Design the upright that hangs a control cabinet under the end of an overhead carrier; one stands on each side of the box, 40 a year in all. Its top meets the underside of a 60 mm wide steel arm centred 395 mm from the middle. The box is 720 mm wide and 270 mm high, its centre is 169 mm below the arm, and it moves slightly on rubber mounts. A 3 mm steel plate that holds the mounts is joined to the upright's front face down to the box's lower edge. Cabinet and contents weigh about 30 kg, with their centre 80 mm behind the upright's axis, and a hard stop adds 4.5 m/s² along the track.

Each upright carries half the cabinet: about 150 N at 80 mm, plus 68 N at 169 mm in a hard stop, together 23 N·m. A 50 × 50 × 2.5 mm S235 hollow section sees 3.5 MPa from that, so room and welding decide the size, not strength.

The arm's inner edge is 365 mm from the middle and the box ends at 360 mm. A 60 mm tube would leave the moving box only 5 mm. At 50 mm the gap is 10 mm, and a 5 mm step is left on each side of the arm for the weld. The flat front face takes the mounting plate.

The length is 169 + 135 = 304 mm, so it ends level with the box. Two square saw cuts finish it; there are no holes.

CAD program (CadQuery, mm):

```python
"""Cabinet leg, lying along x with its middle at the origin.

The heights below are counted from the underside of the carrier's rail.
"""

import cadquery as cq

TUBE_WALL, TUBE_R = 2.5, 6
FRAME_TOP = -286
FRAME_H = 100
FRAME_LOW = FRAME_TOP - FRAME_H
CABINET_H = 270
CABINET_Z = -555
LEG_W = 50


def tube(width, height, length):
    """Hollow section along x, about the origin."""
    bore = (
        cq.Workplane("XY")
        .box(length, width - 2 * TUBE_WALL, height - 2 * TUBE_WALL)
        .edges("|X")
        .fillet(TUBE_R - TUBE_WALL)
    )
    return cq.Workplane("XY").box(length, width, height).edges("|X").fillet(TUBE_R).cut(bore)


LEG_ZS = (CABINET_Z - CABINET_H / 2, FRAME_LOW)

result = tube(LEG_W, LEG_W, LEG_ZS[1] - LEG_ZS[0])
```
